Design the internal gear that drives a wheelchair's wheel from three planets on fixed pins.

- Planets: 59 teeth, module 1, 20° pressure angle, profile shift −0.3, tip diameter 60.4 mm, face width 10 mm. Their centres lie on a 72 mm circle.
- The gear sits in an aluminium cover with a 144 mm bore. Measured from the bore's shoulder, the planets' faces run from 0 to 10 mm.
- Three radial spring pins, 3 mm in diameter and 120° apart, come through the cover 5 mm from the shoulder. Their inner ends stop at radius 69.7 mm.
- Peak torque is 28 N m at the wheel, at up to 100 rpm, in grease.
- It must go in without distorting the thin cover.
- 80 a year.

A 59-tooth planet centred 36 mm out meshes with 131 internal teeth, since 131/2 − 59/2 = 36. I turn the blank from 42CrMo4 tube and cut the teeth on a gear shaper, for 80 a year would never pay for a broach of this size. Tooth load is low: 28 N m at 65.5 mm over three planets is 142 N each, on 10 mm of face, so the ring stays unhardened.

The tips are cut back to 128.8 mm and the roots go to 132.9 mm. That leaves 0.45 mm at the planets' roots and 0.25 mm at their tips.

A press fit would stretch the cover, so the outside is 143.95 mm and slides in on retaining compound, helped by a 0.5 mm chamfer. Three blind 3 mm holes take the pins as a positive lock. If the compound let go, each pin would carry about 130 N. The holes' drill points stop 2.1 mm short of the tooth roots.

CAD program (FreeCAD, mm):

```python
"""Ring gear. Its face at z = 28 lies on the bore's shoulder, and the brief's distances run from there toward -z."""

import math
import FreeCAD as App
import Part
from FreeCAD import Vector

Z = Vector(0, 0, 1)


def sin(a):
    return math.sin(math.radians(a))


def cos(a):
    return math.cos(math.radians(a))


def point(origin, angle, u, v=0):
    """The point that lies u from the origin at that angle, and v square to it, anticlockwise."""
    return origin[0] + u * cos(angle) - v * sin(angle), origin[1] + u * sin(angle) + v * cos(angle)


def heading(a, b):
    return math.degrees(math.atan2(b[1] - a[1], b[0] - a[0]))


DECK_SLOPE = 9.5
COVER_PHASE = 14
MODULE = 1
RING_Z = 131
SHIFT = 0.3
BACKLASH = 0.08
GEAR_LOW = 18
GEAR_W = 10
RING_D = 144
RING_PINS = 3
RING_PIN = (3, 6)
RING_PIN_IN = 69.7
RING_TIP = MODULE * (RING_Z / 2 - 0.8 - SHIFT)
RING = [(RING_TIP, GEAR_LOW), (RING_D / 2 - 0.025, GEAR_LOW), (RING_D / 2 - 0.025, GEAR_LOW + GEAR_W, 0.5), (RING_TIP, GEAR_LOW + GEAR_W)]  # slides in on retaining compound, and is turned until its pins enter


def broken(profile):
    """A turned profile's corners (radius, z), with the chamfers that a third number asks for."""
    out = []
    for k, (r, z, *c) in enumerate(profile):
        for other in (profile[k - 1], profile[(k + 1) % len(profile)]) if c else ():
            out.append(point((r, z), heading((r, z), other), c[0]))
        if not c:
            out.append((r, z))
    return out


def half_section(profile):
    points = [Vector(r, 0, z) for r, z in broken(profile)]
    return Part.Face(Part.makePolygon(points + points[:1]))


def gear_outline(teeth, shift, root, tip, thinner):
    """Involute teeth of 20 degrees, one on +x; each flank is an arc, and the root lies outside the base circle."""
    pitch = MODULE * teeth / 2
    base = pitch * cos(20)
    involute = lambda r: math.degrees(math.sqrt(r * r / base / base - 1) - math.acos(base / r))
    half = lambda r: math.degrees((MODULE * (math.pi / 2 + 2 * shift * sin(20) / cos(20)) - thinner) / 2 / pitch) + involute(pitch) - involute(r)
    radii, edges = [root + (tip - root) * k / 2 for k in range(3)], []
    for k in range(teeth):
        a = k * 360 / teeth
        up, down = ([Vector(*point((0, 0), a + hand * half(r), r)) for r in radii[::-hand]] for hand in (-1, 1))
        beyond = Vector(*point((0, 0), a + 360 / teeth - half(root), root))
        edges += [
            Part.Arc(*up).toShape(),
            Part.LineSegment(up[-1], down[0]).toShape(),
            Part.Arc(*down).toShape(),
            Part.LineSegment(down[-1], beyond).toShape(),
        ]
    return Part.Face(Part.Wire(edges))


def ring_pins(first=0):
    """Radial spring pins key the ring gear to the cover; the bore of the wheel's rim, round the cover, keeps them in. z runs outward from a pin's inner end."""
    pin = App.Placement(Vector(RING_PIN_IN, 0, GEAR_LOW + GEAR_W / 2), App.Rotation(Vector(0, 1, 0), 90))
    return [App.Placement(Vector(0, 0, 0), App.Rotation(Z, first + k * 360 / RING_PINS)) * pin for k in range(RING_PINS)]


def ring_pin_holes(first=0):
    r = RING_PIN[0] / 2
    bit = half_section([(0, -1.1), (r, -0.2), (r, 8), (0, 8)]).revolve(Vector(0, 0, 0), Z, 360)
    return [bit.transformed(place.toMatrix()) for place in ring_pins(first)]


def ring_gaps():
    return gear_outline(RING_Z, -SHIFT, RING_TIP - 0.3, RING_TIP + 2.05 * MODULE, -BACKLASH)


ring = half_section(RING).revolve(Vector(0, 0, 0), Z, 360)
ring = ring.cut(ring_gaps().extrude(Vector(0, 0, 40)))
for hole in ring_pin_holes(COVER_PHASE - DECK_SLOPE):
    ring = ring.cut(hole)

result = ring
Part.show(result)
```
